When a walking robot's foot lands up to 3 mm off, eight of these guide it onto a square frame and then carry its weight. Measured outward from the foot's centre and up from the foot's mating plane, the frame's strut has its outer edge at 38.5 mm and must come to rest at a height of 7.2 mm. The part is fixed in a notch 8.3 mm wide in a plate that lies between heights 3.2 and 6.2 mm, with the notch's end at 30.9 mm; under the plate is a board whose own strut runs from 34.5 to 38.5 mm outward, and if the foot's wrist stalls the landed strut pushes outward with about 75 N. The firm needs 96 a year.

The job is three surfaces in one profile: a seat, a wall and a lead-in. I extrude that profile 8 mm wide and print it solid in PLA on its side, so the layers run along the blade and don't split when it is bent.

The seat is at 7.2 mm. The wall stands at 38.6 mm, with 0.15 mm of play to the strut, and goes straight up for 1 mm. From there the blade leans out by 24° to a height of 9.5 mm above the seat. It opens 3.9 mm past the strut, more than the 3 mm asked.

At the seat the blade is about 3.3 mm thick, so 75 N gives 75 / (8 × 3.3) = 2.8 MPa of shear. Acting at most 1 mm up the wall, it also bends the blade there, by 75 × 1 / (8 × 3.3² / 6) = 5.2 MPa.

The lower hook is worse off. The push comes up to 5 mm above the board's top edge, where the heel holds, and so tips the finger outward with 75 × 5 = 375 N mm. The board's outer edge and the hook's tip, 10 mm apart, take that with 38 N each. The hook is 1.8 mm thick and 2.5 mm long, so its root sees 38 × 2.5 / (8 × 1.8² / 6) = 22 MPa. PLA bears about 50 MPa along its layers, which leaves a factor of 2.3 before the sharp corner at that root is counted.

Two hooks grip the plate with 0.2 mm of play. The lower one continues as a heel behind the board's strut. Once the board is on, the finger can't slide out.

CAD program (FreeCAD, mm):

```python
"""Guide finger. Its root takes the plate's edge between two hooks, and its heel sits behind the strut; the blade flares to lead the frame's strut onto the seat.
The finger lies on its side: x runs outward from the foot's centre, and y up from the foot's mating plane."""

import math
import FreeCAD as App
import Part
from FreeCAD import Vector

PLY = 1.6  # thickness of the board, and of the sheet under it
FACE = 2 * PLY
OUTER = 54.4  # a strut's outer edge meets the diagonals here
INNER = 48.8  # and its inner edge here
PLATE_T = 3
PLATE_TOP = FACE + PLATE_T
GRIPPER = 7.2  # to the fingers' seats
STRUT_IN, STRUT_OUT = INNER / math.sqrt(2), OUTER / math.sqrt(2)
FINGER_W = 8
FINGER_ROOT = 31
FINGER_H = 9.5
FINGER_FLARE = 24
FINGER_T = 3
FINGER_PLAY, FINGER_HOOK = 0.15, 2.5

wall, hook = STRUT_OUT + FINGER_PLAY, FINGER_ROOT - FINGER_HOOK
lean = math.tan(math.radians(FINGER_FLARE))
tip = wall + lean * (FINGER_H - 1)
points = [(hook, FACE - 2), (STRUT_IN - 0.3, FACE - 2), (STRUT_IN - 0.3, FACE), (wall + 1, FACE), (wall + FINGER_T, GRIPPER - 1),
          (tip + FINGER_T - 1, GRIPPER + FINGER_H - 2), (tip + 1, GRIPPER + FINGER_H), (tip, GRIPPER + FINGER_H), (wall, GRIPPER + 1), (wall, GRIPPER),
          (hook, GRIPPER), (hook, PLATE_TOP), (FINGER_ROOT, PLATE_TOP), (FINGER_ROOT, FACE - 0.2), (hook, FACE - 0.2)]
profile = Part.makePolygon([Vector(x, y, -FINGER_W / 2) for x, y in points + points[:1]])
finger = Part.Face(profile).extrude(Vector(0, 0, FINGER_W))

result = finger
Part.show(result)
```
